The top of a ball screw needs steadying. The screw stands upright, 16 mm in diameter, and turns at 600 rpm inside an aluminium tube of 24 mm bore, which slides up and down over it by 900 mm at 50 mm/s. With its upper 0.98 m free, the screw would whirl at about 500 rpm.

A 698 bearing (8 x 19 x 6) sits on the screw's top journal. Your piece goes round the bearing and slides in the tube, without turning. Taking the bearing's lower face as zero, the 16 mm thread ends 4 mm below it. Above the bearing are a 9 mm washer and a screw head of 7.6 mm. There's some grease from the nut, and no room for a fastener. 120 a year.

The free screw would whirl below its working speed, so the top must be held wherever the tube stands. A plain ring does it: the bearing takes the rotation, and the ring only slides. Acetal runs well on aluminium and is springy enough to snap on.

The outside is 23.5 mm, 0.25 mm clear of the tube all round. The bearing sits in a 19 mm bore between a 2 mm lip above and a 0.3 mm barb below. Passing the barb stretches the ring by 0.3 / 9.2 = 3.3 %, once. A cone below the barb leads the bearing in.

The lip's 16 mm opening clears washer and screw head. At 9.5 mm long, the ring ends 2.5 mm above the thread. It is turned and bored from rod in one chucking, so that bore and outside run true, then faced to length.

The model, in CadQuery:

```python
"""Guide ring."""

import cadquery as cq

BEARINGS = {"6205": (25, 33.6, 52, 15), "6004": (20, 27, 42, 12), "7001": (12, 17.1, 28, 8), "698": (8, 11.5, 19, 6)}  # bore, inner ring, outside, width
LEAD_IN = 0.5
BARB = 0.3
TUBE_D = 32
TUBE_WALL = 4
GUIDE_RING_L = 9.5


def half_section(points):
    """The (radius, z) half section of a round piece."""
    return cq.Workplane("XZ").polyline(points).close()


def guide_ring_section():
    """It snaps over the bearing, and slides in the tube. Drawn upside down: z = 0 on the lip's upper face, 8 mm above the bearing's lower face, and z runs down."""
    r, outside, seat, length = BEARINGS["698"][2] / 2, TUBE_D / 2 - TUBE_WALL - 0.25, 2 + BEARINGS["698"][3], GUIDE_RING_L
    return [(8, 0), (outside - LEAD_IN, 0), (outside, LEAD_IN), (outside, length - LEAD_IN), (outside - LEAD_IN, length), (r + 0.2, length), (r - BARB, length - 1), (r - BARB, seat), (r, seat), (r, 2), (8, 2)]


ring = half_section(guide_ring_section()).revolve(360, (0, 0, 0), (0, 1, 0))

result = ring
```
